- The four fingers of a prosthetic hand as one body, swinging 32.5° about the knuckle. 1,000 a year.
- Datum: knuckle axis. Positions are (forward, palmward), in mm.
- Pins: 3 mm at the datum, 4 mm at (5, 18); both go in from the index side, are held by a clip each, and must come out again.
- Inside: a welded steel skeleton, one 2.28 mm core per finger, a 7.94 mm cross tube at (11, 9), and behind the pads of index and middle finger a plate each, 0.91 mm thick and 32 mm long.
- At the root it clears four lugs 5 to 6 mm wide, two frame plates and two links.
- The thumb's pad meets index and middle finger at about (55, 66).
- A soft rubber tip, 8 mm bore, is glued on the ring finger.
- Load: a 20 kg bag handle across index and middle finger, carried by the steel.
- Natural adult shape, light, giving at the pads; worn under a glove.

The steel carries the load, so the body only has to give shape and grip. Flexible integral-skin polyurethane foam does both: a tough skin over a core that springs back. At 0.3 g/cm³ it weighs about a quarter of solid rubber.

I cast it round the finished skeleton, which locks the steel in without glue or screws and makes four fingers in one shot. A web joins the roots. The parting follows each finger's side line, and both halves of every section lean in from it, so the block leaves the mould.

Index and middle finger reach the thumb. The ring finger ends in a stub for the rubber tip, and the little finger stops short, so neither spoils the three-point grip.

Slots at the root clear lugs, frame and links. Both pin holes run right through: chamfered mouths on the index side lead the pins in, and the far end is open for a drift.

CAD program (CadQuery, mm):

```python
"""Finger block.

The origin lies on the wrist axis: X runs toward the forearm, Y toward the little finger, Z toward the back of the hand.
The brief's datum, the knuckle axis, is at x = -91.5, z = 24; its forward is -X, its palmward -Z.
"""

import math
import cadquery as cq


def polar(centre, radius, angle):
    return centre[0] + radius * math.cos(math.radians(angle)), centre[1] + radius * math.sin(math.radians(angle))


KNUCKLE = (-91.5, 24)
DRIVE = (-96.5, 6)
LINK_T = 2.28
END_PLAY = 0.12
PIN_D = 3
STUD_D = 4
EYE_R = 4.2
KEEL_Y = -13.4
INNER_Y = -17.7  # crank
OUTER_Y = INNER_Y - END_PLAY - LINK_T  # bow link
SPANNER_ROOM = 5  # between thumb lever and keel, for a 7 mm open spanner, which is 4 thick
THUMB_Y = KEEL_Y - SPANNER_ROOM - LINK_T  # thumb lever
PUSH_Y = THUMB_Y - END_PLAY - LINK_T  # finger link
LINK_ROOM = 0.5
LINK_WAY = (PUSH_Y - LINK_ROOM, OUTER_Y + LINK_T + LINK_ROOM)
ROOT_R = 5.1
ROOT_EDGE = [(-87.4, 14), (-88.7, 6), (-90.3, 1.5), (-93.3, -0.8)]
SLOTS = [(-29, -23, 5.3), (-15.5, -9.2, 5.6), (-4, 3, 6.3), (6.5, 20.7, 6.1), (28, 34, 5.3)]  # y0, y1, radius
LINK_SLOT = [(-97, -10, 0), (-80, -10, 0), (-80, 28, 0)]
DRIVE_PIN_Y = (-33, -5.6)
CLIP_SLOT = 1.5
PIN_MOUTHS = [(3.4, -36.7), (4.1, -37.2)]  # of the knuckle and the drive pin: diameter, and the y at which the chamfer begins
MOUTH_CHAMFER, MOUTH_YS = 0.4, (-33.2, 32.4)
ROOT_MARK = ((-92.8, 13.2), 7.5, -37.9)  # a shallow round flat in the index finger's side: centre, diameter, y of its floor
INDEX = [(-83, 29, -83, -1, -38.5, -18.8, 4.5), (-94, 28.5, -94, -0.5, -38.5, -18.8, 4), (-107, 25.5, -103, 1, -38.5, -19, 3),
         (-124, 18.5, -117, -2, -38, -19.5, 2.5), (-141.5, 11, -128, -7, -38, -19.5, 2.4), (-149, -1, -133, -13, -36.5, -19, 2.3),
         (-156.5, -15, -137.5, -22, -36.5, -19, 2.3), (-158, -25.5, -139.5, -28.5, -36, -18.8, 2.3), (-159, -35, -142, -35.5, -35, -18.8, 2.2)]
MIDDLE = [(-83, 29.5, -83, -1, -18, 2, 5), (-94, 29, -94, -1, -18, 2, 4.5), (-107, 26.5, -103, 1, -18, 2, 3),
          (-125, 21.5, -118, 1, -17.5, 1.5, 2.5), (-142, 16.5, -129, -3, -17.5, 1.5, 2.4), (-150.5, 2.5, -135, -9, -17, 1.5, 2.3),
          (-158.5, -12.5, -140, -18, -17, 0.5, 2.3), (-158, -25, -140, -26, -17.5, -0.5, 2.3), (-157, -35.5, -141.5, -35, -17.5, -1.5, 2.2)]
CAP_ROOT, CAP_Y, CAP_LEAN = (-137, -5), 11.5, 7
CAP_ROOT_D = 14
CAP_BORE = 8
CAP_STUB = 5
RING = [(-83, 29.5, -83, -1, 2.8, 21, 5), (-94, 29, -94, -1, 2.8, 21, 4.5), (-107, 25, -103, 1, 3, 21, 3),
        (-122, 19, -115, 1.5, 3.5, 20.5, 2.5), (-136, 13, -124, 0.8, 3.5, 20, 2.4), (-142.5, 3.5, -128.5, -1, 4, 19, 2.2),
        (*polar(CAP_ROOT, -CAP_ROOT_D / 2, CAP_LEAN), *polar(CAP_ROOT, CAP_ROOT_D / 2, CAP_LEAN), CAP_Y - CAP_ROOT_D / 2, CAP_Y + CAP_ROOT_D / 2, 2)]
LITTLE = [(-83, 29.5, -83, -1, 21.8, 39, 7), (-94, 29, -94, -1, 21.8, 39, 6), (-104, 25, -101, 0.5, 22, 38.5, 3),
          (-117, 19, -112, 1, 22.5, 37.5, 2.5), (-130.5, 12, -122, -0.5, 22.5, 37, 2.4), (-137, 1.5, -128, -5, 22, 36, 2.3),
          (-143, -7, -133, -11.5, 21.5, 34.5, 2.2)]
FINGERS = {  # rows, tip (x, z), y of the steel core
    "index": (INDEX, (-152.5, -44.5), -31.1), "middle": (MIDDLE, (-151, -44.1), -10.7),
    "ring": (RING, None, 10.8), "little": (LITTLE, (-141.5, -16), 25.9)}
DRIVEN = ("index", "middle")
MIDDLE_FACE = FINGERS["middle"][2] + LINK_T
WEB = [(-91, 23, 5.4), (-103, 19, 5.5), (-114, 11.5, 4), (-90, 4, 5)]  # joins the four roots: x, z, radius
WEB_Y = (-30, 30)
CORE_W, CORE_BEND = (7.6, 5, 3), 12  # at both finger joints and the tip
CORE_ENDS = {"index": ((-147, -18), (-151.5, -35), 68), "middle": ((-150, -13), (-150, -35), 79)}  # last joint, tip, slope of the pad plate
PAD_T, PAD_LENGTH, PAD_R, PAD_OVERHANG = 0.91, 32, (4.5, 5.5), 2  # pad plate: half widths at tip and root; its start before the middle of the core's tip
PAD_TAB = (13, 8)
PAD_ASIDE = 1.5
SHORT_CORE_W = (5.4, 3)  # ring and little finger
CORE_EYE, CORE_BOSS, CORE_NAPE, CORE_THROAT = 3.8, 4.2, (-113, 33, -15), (-108, 4, -6)
SHORT_EYES, TIE_EYE, SHORT_THROAT = {"ring": 5, "little": 3.2}, 6.3, (-112, -2, -12)
TIE = (-102.5, 15)
TIE_D = 7.94
TIE_WALL = 0.9
TIE_Y = (FINGERS["index"][2] - 1, FINGERS["little"][2] + LINK_T + 1)
MOULD_LINE = 0.08  # both halves of a digit lean in from its mould line


def bearing(a, b):
    return math.degrees(math.atan2(b[1] - a[1], b[0] - a[0]))


def belt(sketch, wheels):
    """The outline of a belt laid anticlockwise round circles (x, y, radius); a negative radius is a hollow corner."""
    runs = []
    for a, b in zip(wheels, wheels[1:] + wheels[:1]):
        out = bearing(a, b) - math.degrees(math.acos((a[2] - b[2]) / math.dist(a[:2], b[:2])))
        runs.append((out, polar(a, a[2], out), polar(b, b[2], out)))
    sketch = sketch.moveTo(*runs[-1][2])
    for wheel, (before, _, _), (after, end, ahead) in zip(wheels, runs[-1:] + runs, runs):
        if wheel[2]:
            wrap = (after - before) % 360 - 360 * (wheel[2] < 0)
            sketch = sketch.threePointArc(polar(wheel, wheel[2], before + wrap / 2), end)
        sketch = sketch.lineTo(*ahead)
    return sketch.close()


def even(rows, steps, count):
    """Rows at even steps, on curves that pass through the given ones and never overshoot them."""
    rates = [[(v - u) / h for u, v in zip(a, b)] for a, b, h in zip(rows, rows[1:], steps)]
    slopes = [rates[0], *([2 * p * q / (p + q) if p * q > 0 else 0 for p, q in zip(a, b)] for a, b in zip(rates, rates[1:])), rates[-1]]
    out = []
    for i in range(count):
        s, k = i * sum(steps) / (count - 1), 0
        while k < len(steps) - 1 and s > steps[k]:
            s, k = s - steps[k], k + 1
        t, h = s / steps[k], steps[k]
        out.append([(1 + 2 * t) * (1 - t) ** 2 * a + t * (1 - t) ** 2 * h * p + t * t * (3 - 2 * t) * b + t * t * (t - 1) * h * q
                    for a, b, p, q in zip(rows[k], rows[k + 1], slopes[k], slopes[k + 1])])
    return out


def oval(y0, y1, half, fullness):
    """A digit's section across X: two halves that meet at the mould line."""
    y, wide, lean, edges = (y0 + y1) / 2, (y1 - y0) / 2, MOULD_LINE * half, []
    turns = [k * math.pi / 200 for k in range(201)]
    rises = [0, *(math.sin(t) ** (2 / fullness) for t in turns[1:-1]), 0]
    for high in (half, -half):
        fine = [cq.Vector(0, y + (wide - lean * r) * math.copysign(abs(math.cos(t)) ** (2 / fullness), math.cos(t)), high * r)
                for t, r in zip(turns, rises)]
        run = [0]
        for a, b in zip(fine, fine[1:]):
            run.append(run[-1] + (b - a).Length)
        points = [fine[0]]
        for k in range(1, 8):
            s = run[-1] * k / 8
            i = sum(r <= s for r in run) - 1
            points.append(fine[i] + (fine[i + 1] - fine[i]) * ((s - run[i]) / (run[i + 1] - run[i])))
        points.append(fine[-1])
        ways = [cq.Vector(0, -lean, way * high).normalized() * (run[-1] / 8) for way in (1, -1)]
        edges.append(cq.Edge.makeSpline(points, tangents=ways, parameters=list(range(9)), scale=False))
    return cq.Wire.assembleEdges(edges)


def middle_of(row):
    return (row[0] + row[2]) / 2, (row[1] + row[3]) / 2


def digit_rows(rows, tip):
    """A digit's sections at even steps, closed by a dome that ends at the tip."""
    rows = list(rows)
    if tip:
        *corners, y0, y1, fullness = rows[-1]
        centre, y = middle_of(rows[-1]) * 2, (y0 + y1) / 2
        for f in (0.95, 0.85, 0.7, 0.55, 0.4, 0.25, 0.15):
            on = math.sqrt(1 - f * f)
            rows.append((*(c + (t - c) * on + (v - c) * f for v, c, t in zip(corners, centre, tip * 2)), y + (y0 - y) * f, y + (y1 - y) * f, fullness))
    steps = [math.hypot(math.dist(middle_of(a), middle_of(b)), (b[5] - b[4] - a[5] + a[4]) / 2) for a, b in zip(rows, rows[1:])]
    return even(rows, steps, 30)


def digit(rows, tip):
    sections = []
    for row in digit_rows(rows, tip):
        (x, z), up = middle_of(row), cq.Vector(row[0] - row[2], 0, row[1] - row[3])
        plane = cq.Plane(origin=(x, 0, z), xDir=cq.Vector(0, 1, 0).cross(up), normal=up)
        sections.append(oval(row[4], row[5], up.Length / 2, row[6]).moved(cq.Location(plane)))
    return cq.Solid.makeLoft(sections)


def across(wheels, y0, y1):
    """A belt's side outline drawn through the hand from y0 to y1."""
    return belt(cq.Workplane("XZ", origin=(0, y0, 0)), wheels).extrude(y0 - y1)


def rod(at, d, y0, y1):
    return cq.Workplane("XZ", origin=(at[0], y0, at[1])).circle(d / 2).extrude(y0 - y1)


def bend_wheels(before, at, after, radius, half):
    """The outer and inner circle of a strip whose middle line turns left at a point."""
    heading = bearing(before, at)
    turn = (bearing(at, after) - heading) % 360
    centre = polar(at, radius / math.cos(math.radians(turn / 2)), heading + turn / 2 + 90)
    return (*centre, radius + half), (*centre, half - radius)


def pad_seat(tip, radius, slope):
    """Where a pad plate lies on a core whose tip is that circle: its start and its slope."""
    return polar(polar(tip, radius, slope - 90), -PAD_OVERHANG, slope), slope


PAD_SEATS = {finger: pad_seat(tip, CORE_W[2] / 2, slope) for finger, (_, tip, slope) in CORE_ENDS.items()}


def pad_tab(finger):
    """The tab of a core that stands in its pad plate."""
    first, slope = PAD_SEATS[finger]
    x, z = polar(first, PAD_TAB[0], slope)
    return (cq.Workplane().box(PAD_TAB[1], LINK_T, 2 * PAD_T)
            .rotate((0, 0, 0), (0, 1, 0), -slope)
            .translate((x, FINGERS[finger][2] + LINK_T / 2, z)))


def pad_plate(finger):
    (x, z), slope = PAD_SEATS[finger]
    tip, root = PAD_R
    return (belt(cq.Workplane(), [(tip, PAD_ASIDE, tip), (PAD_LENGTH - root, PAD_ASIDE, root)])
            .extrude(-PAD_T)
            .rotate((0, 0, 0), (0, 1, 0), -slope)
            .translate((x, FINGERS[finger][2] + LINK_T / 2, z)))


def core_outline(finger):
    """A steel core: an eye at each of its pins, and a tapering strip along the finger's middle."""
    first, end = (tuple(round(v) for v in middle_of(FINGERS[finger][0][k])) for k in (4, -1))
    if finger in DRIVEN:
        last, end, slope = CORE_ENDS[finger]
        (outer, inner), (joint, _) = bend_wheels(KNUCKLE, first, last, CORE_BEND, CORE_W[0] / 2), bend_wheels(first, last, end, CORE_BEND, CORE_W[1] / 2)
        seat = [(*polar(PAD_SEATS[finger][0], along, slope), 0) for along in (0, PAD_LENGTH)]
        return [(*KNUCKLE, CORE_EYE), CORE_NAPE, outer, joint, (*end, CORE_W[2] / 2), *seat, inner, CORE_THROAT, (*DRIVE, CORE_BOSS)]
    outer, inner = bend_wheels(TIE, first, end, CORE_BEND, SHORT_CORE_W[0] / 2)
    nape = [CORE_NAPE] if finger == "ring" else []
    return [(*KNUCKLE, SHORT_EYES[finger]), *nape, outer, (*end, SHORT_CORE_W[1] / 2), inner, SHORT_THROAT, (*TIE, TIE_EYE)]


def root_room():
    """What is cut from the finger roots: the round of the knuckles, and the slots for lugs, frame, links and the drive pin's clip."""
    top, back = polar(KNUCKLE, ROOT_R, 100), polar(KNUCKLE, ROOT_R, -5)
    room = (cq.Workplane("XZ")
            .polyline([back, *ROOT_EDGE, (ROOT_EDGE[-1][0] - 1, -12), (-20, -12), (-20, 45), (top[0] - 3, 45), top])
            .threePointArc(polar(KNUCKLE, ROOT_R, 45), back)
            .close()
            .extrude(60, both=True))
    for y0, y1, radius in SLOTS:
        room = room.union(across([(*KNUCKLE, radius), (-80, KNUCKLE[1] - radius - 0.6, 0), (-80, 45, 0), (KNUCKLE[0] - radius - 3, 45, 0)], y0, y1))
    room = room.union(across([(*DRIVE, EYE_R + 0.5), *LINK_SLOT], *LINK_WAY))
    return room.union(across([(*DRIVE, EYE_R), (DRIVE[0] - EYE_R, -10, 0), LINK_SLOT[1]], MIDDLE_FACE, MIDDLE_FACE + CLIP_SLOT))


def finger_holes():
    """The ways of the two pins, chamfered at the index finger and open to the far side for a drift; and the flat between their mouths."""
    near, far = MOUTH_YS
    ways = [[(PIN_D, near), (PIN_D, far), (PIN_MOUTHS[0][0], far), (PIN_MOUTHS[0][0], 60)],
            [(STUD_D, near), (STUD_D, DRIVE_PIN_Y[1]), (PIN_D, DRIVE_PIN_Y[1]), (PIN_D, 60)]]
    holes = [turned(at, [(d + 2 * MOUTH_CHAMFER, -60), (d + 2 * MOUTH_CHAMFER, y - MOUTH_CHAMFER), (d, y), (d, near), *way])
             for at, (d, y), way in zip((KNUCKLE, DRIVE), PIN_MOUTHS, ways)]
    at, d, floor = ROOT_MARK
    return [*holes, rod(at, d, -60, floor)]


def finger_skin():
    skin = across(WEB, *WEB_Y)
    for rows, tip, _ in FINGERS.values():
        skin = skin.union(cq.Workplane(obj=digit(rows, tip)))
    # the stub at the root of the ring finger's tip, pointing along the tip
    stub = (cq.Workplane().cylinder(2 * CAP_STUB, CAP_BORE / 2 - 0.1)
            .rotate((0, 0, 0), (0, 1, 0), 180 - CAP_LEAN)
            .translate((CAP_ROOT[0], CAP_Y, CAP_ROOT[1])))
    return skin.union(stub)


def finger_skeleton():
    """The room of the welded cores, their tube and their pad plates."""
    room = rod(TIE, TIE_D, *TIE_Y)
    for finger, (_, _, y) in FINGERS.items():
        room = room.union(across(core_outline(finger), y, y + LINK_T))
    for finger in DRIVEN:
        room = room.union(pad_tab(finger)).union(pad_plate(finger))
    return room.cut(rod(TIE, TIE_D - 2 * TIE_WALL, *TIE_Y))


def turned(at, outside):
    """A round body along Y, from its diameters and their y."""
    return (cq.Workplane("XY", origin=(at[0], 0, at[1]))
            .polyline([*((d / 2, y) for d, y in outside), (0, outside[-1][1]), (0, outside[0][1])])
            .close()
            .revolve(360, (0, 0, 0), (0, 1, 0)))


block = finger_skin().cut(root_room()).cut(finger_skeleton())
for hole in finger_holes():
    block = block.cut(hole)

result = block
```
